The front of a robot vacuum cleaner rests on a small trailing caster. Design the piece that holds its roller and swivels under the chassis. Heights are from the floor, in mm.

- Roller: 20 diameter, 13 wide, on a fixed steel pin 3 × 20 at height 10, trailing the swivel axis by 5.
- Swivel stem: steel, 4 diameter, with a head 6.5 wide and 1.2 high below. It is fixed in this piece and turns in the chassis.
- Chassis well: 32.8 diameter, flat ABS roof at 27, on which this piece bears and turns.
- Load: 32 N, the whole robot's weight on its nose.
- Free to turn all round; hair and grit are everywhere.
- Sills scrape past underneath.
- 300,000 a year.

It turns dry against an ABS roof, so I mould it in acetal, which slides well and needs no washer.

An 8.5 mm boss rises to the roof at 27 mm and takes the thrust. Around it a disc of 30.8 mm, 2 mm thick, nearly fills the well, so hair has only a 1 mm gap to enter by. The disc's underside at 21.8 mm clears the roller by 1.8 mm, and the stem's head below it by 0.7 mm.

Two cheeks, 3 mm thick and 14 mm apart, leave the roller 0.5 mm on each side. They end 5.5 mm above the floor, and their leading edges slope so that a sill pushes them up instead of catching.

Both pins are pressed in: holes of 2.97 mm for the axle and 3.96 mm for the stem. Draft thins the cheeks to 2.7 mm at the axle, so at 32 N it bears on 2 × 3 × 2.7 mm², 2.0 MPa. The two axle holes lie in line, so one side pin in the mould forms both.

The model, in build123d:

```python
"""Caster fork."""

import math
from build123d import *

DRAFT = 0.7
THIN = 2.0  # thickness of the disc
PRESS = 0.04
SIDES = (1, -1)  # left, right
CASTER_TRAIL = 5
CASTER_D = 20
CASTER_W = 13
CASTER_WELL_D = 32.8
CASTER_ROOF = 27


def lean(height, draft=DRAFT):
    return abs(height) * math.tan(math.radians(draft))


def rect(x0, x1, y0, y1, radius=0):
    (x0, x1), (y0, y1) = sorted((x0, x1)), sorted((y0, y1))
    return [(x0, y0, radius), (x1, y0, radius), (x1, y1, radius), (x0, y1, radius)]


def outline(corners, z=0, grow=0):
    """A closed wire through corners (x, y) or (x, y, radius), moved outward by grow."""
    spots = [Vector(c[0], c[1], z) for c in corners]
    hand = math.copysign(1, sum(a.cross(b).Z for a, b in zip(spots, spots[1:] + spots[:1])))
    runs = []
    for k, spot in enumerate(spots):
        a, b = (spot - spots[k - 1]).normalized(), (spots[(k + 1) % len(spots)] - spot).normalized()
        spot += (a + b).cross(Vector(0, 0, hand)) * (grow / (1 + a.dot(b)))
        radius = corners[k][2] if len(corners[k]) > 2 else 0
        if radius:
            radius = max(radius + grow * math.copysign(1, hand * a.cross(b).Z), 0.2)
            half = math.radians(a.get_angle(b)) / 2
            leg = radius * math.tan(half)
            runs.append([spot - a * leg, spot + (b - a).normalized() * radius * (1 / math.cos(half) - 1), spot + b * leg])
        else:
            runs.append([spot])
    edges = []
    for run, after in zip(runs, runs[1:] + runs[:1]):
        if len(run) == 3:
            edges.append(Edge.make_three_point_arc(*run))
        edges.append(Edge.make_line(run[-1], after[0]))
    return Wire(edges)


def block(corners, z0, z1, draft=DRAFT, grow=0):
    """The outline at z0, drawn to z1; it narrows on the way, or widens with a negative draft."""
    if not draft:
        return Solid.extrude(Face(outline(corners, z0, grow)), (0, 0, z1 - z0))
    return Solid.make_loft([outline(corners, z0, grow), outline(corners, z1, grow - lean(z1 - z0, draft))], ruled=True)


def cone(x, y, d, z0, z1, draft=DRAFT):
    """A round feature of diameter d at z0, drawn to z1 like a block."""
    base = Plane((x, y, z0), x_dir=(1, 0, 0), z_dir=(0, 0, z1 - z0))
    if not draft:
        return Solid.make_cylinder(d / 2, abs(z1 - z0), base)
    return Solid.make_cone(d / 2, d / 2 - lean(z1 - z0, draft), abs(z1 - z0), base)


def along_y(corners, y0, y1, grow=0):
    """A section of (x, z) corners, drawn straight from y0 to y1."""
    return Solid.extrude(Plane.XZ.offset(-y0) * Face(outline(corners, 0, grow)), (0, y1 - y0, 0))


def rod(start, way, d, length):
    return Solid.make_cylinder(d / 2, length, Plane(start, z_dir=way))


LEFT = (0, 1, 0)
CUT = Mode.SUBTRACT
FORK_CHEEK, AXLE_HOLE = CASTER_W / 2 + 0.5, 2.97  # from the middle to a cheek's inner face; diameter of the axle's holes
FORK_Z, STEM_D = CASTER_D + 1.8, 4

with BuildPart() as fork:
    add([cone(0, 0, CASTER_WELL_D - 2, FORK_Z, FORK_Z + THIN, 0), cone(0, 0, 8.5, FORK_Z, CASTER_ROOF)])
    for s in SIDES:
        cheek = [(-CASTER_TRAIL - 5.5, FORK_Z), (-CASTER_TRAIL - 4.5, CASTER_D / 2 - 4.5, 3), (1, CASTER_D / 2 - 4.5, 3), (11, FORK_Z)]
        add(along_y(cheek, s * FORK_CHEEK, s * (FORK_CHEEK + 3)) & block(rect(-20, 20, s * FORK_CHEEK, s * (FORK_CHEEK + 3)), FORK_Z, 0))
    add(rod((-CASTER_TRAIL, -15, CASTER_D / 2), LEFT, AXLE_HOLE, 30), mode=CUT)
    add(cone(0, 0, STEM_D - PRESS, 0, 40, 0), mode=CUT)

result = fork.part
```
